Each drill spindle of an adjustable drill head hangs in a carrier that swings about a pivot bolt 22 mm from the spindle's axis and is locked by friction when the bolt pulls its flat top face against an iron floor with 3.3 kN. Below that face, the bolt has a 10.02 mm press seat between 12 and 25 mm and a 15 mm head, two meshing gears of 24 mm diameter turn in the first 12 mm, a 22 x 7 mm ball bearing follows on the spindle's axis, a 21 mm needle thrust bearing pushes up with 700 N at 22 mm and needs grease, and a 21 x 5 mm ball bearing ends at 44 mm. Neighbouring pivots must be kept at least 46 mm apart, while spindle axes may come within 31 mm; 1,600 a year, as light as is practical.

For lightness I use aluminium A356-T6, and 1,600 a year justifies a gravity die. The casting is a round pot with a deeper spindle boss beside it, both drafted 2° from the top face.

The pot is 46.5 mm across, so two of them touch before their pivots come too close. It leaves 13 mm of solid metal between gear pocket and bolt head to take the clamping. The boss is 29.5 mm at the top, which lets spindles come within 31 mm; its wall is thinnest, about 1.8 mm, round the gear pocket.

Both gear pockets are 25 mm round, 0.5 mm clear of the teeth. A ledge between the bearings takes the thrust: 700 / (π x 17 x 2.5) is 5.2 MPa in shear. The ledge also parts the two bearing bores, so the lower one is set up from the spindle hole. The 4 mm duct leads grease from the gears down to the needles.

The model, in CadQuery:

```python
"""Turret."""

from math import radians, tan
import cadquery as cq

spindle_offset = 22
upper_bearing, lower_bearing = (8, 22, 7), (12, 21, 5)
gear_needles, thrust_needles, race_t = (10, 13, 16), (8, 21, 2), 1
tight = 0.01
edge, cast_round = 0.5, 2
pot_d, pot_h, pot_draft = 46.5, 26, 2
boss_d, boss_h, boss_draft = 29.5, 44, 2
pocket_d, pocket_depth, head_seat_d = 25, 12, 16
ledge_t, ledge_hole, ledge_relief_d = 3, 9, 17  # the ledge carries the upper bearing and backs the thrust race
upper_z = -pocket_depth - upper_bearing[2]
thrust_z = upper_z - ledge_t
collar_top = thrust_z - race_t - thrust_needles[2]
duct_d, duct_x = 4, spindle_offset / 2  # leads grease from under the mesh down to the thrust needles
head_z = 1 - pot_h
pivot_d = gear_needles[0]


def turret_casting(stock=0):
    """Pot and spindle boss, drafted from the top; top and boss end may carry machining stock."""
    pot_slope, boss_slope = tan(radians(pot_draft)), tan(radians(boss_draft))
    pot = cq.Solid.makeCone(
        pot_d / 2 - pot_h * pot_slope,
        pot_d / 2 + stock * pot_slope,
        pot_h + stock,
        pnt=cq.Vector(0, 0, -pot_h),
    )
    boss = cq.Solid.makeCone(
        boss_d / 2 - (boss_h + stock) * boss_slope,
        boss_d / 2 + stock * boss_slope,
        boss_h + 2 * stock,
        pnt=cq.Vector(spindle_offset, 0, -boss_h - stock),
    )
    return (
        cq.Workplane(obj=pot)
        .edges("<Z").fillet(cast_round)
        .union(cq.Workplane(obj=boss))
        # the round runs on from this edge, under the pot and up the other side
        .edges().filter(lambda e: e.Center().y > 5 and e.BoundingBox().zlen > 5)
        .fillet(cast_round)
    )


# the head seat also clears the cast round beside the boss
head_seat = (
    cq.Workplane("XY", origin=(0, 0, -boss_h))
    .circle(head_seat_d / 2)
    .extrude(boss_h + head_z)
)
lower_bore = (
    cq.Workplane("XY", origin=(spindle_offset, 0, -boss_h))
    .circle((lower_bearing[1] - tight) / 2)
    .extrude(boss_h + thrust_z)
)

turret = (
    turret_casting()
    .faces(">Z").edges().chamfer(edge)
    .pushPoints([(0, 0), (spindle_offset, 0)]).hole(pocket_d, pocket_depth)
    .pushPoints([(0, 0)]).hole(pivot_d)
    .cut(head_seat)
    .pushPoints([(spindle_offset, 0)])
    .cboreHole(ledge_relief_d, upper_bearing[1] - tight, -upper_z, edge - upper_z)
    .pushPoints([(spindle_offset, 0)]).hole(ledge_hole)
    .cut(lower_bore)
    .pushPoints([(duct_x, 0)]).hole(duct_d, -collar_top)
)

result = turret
```
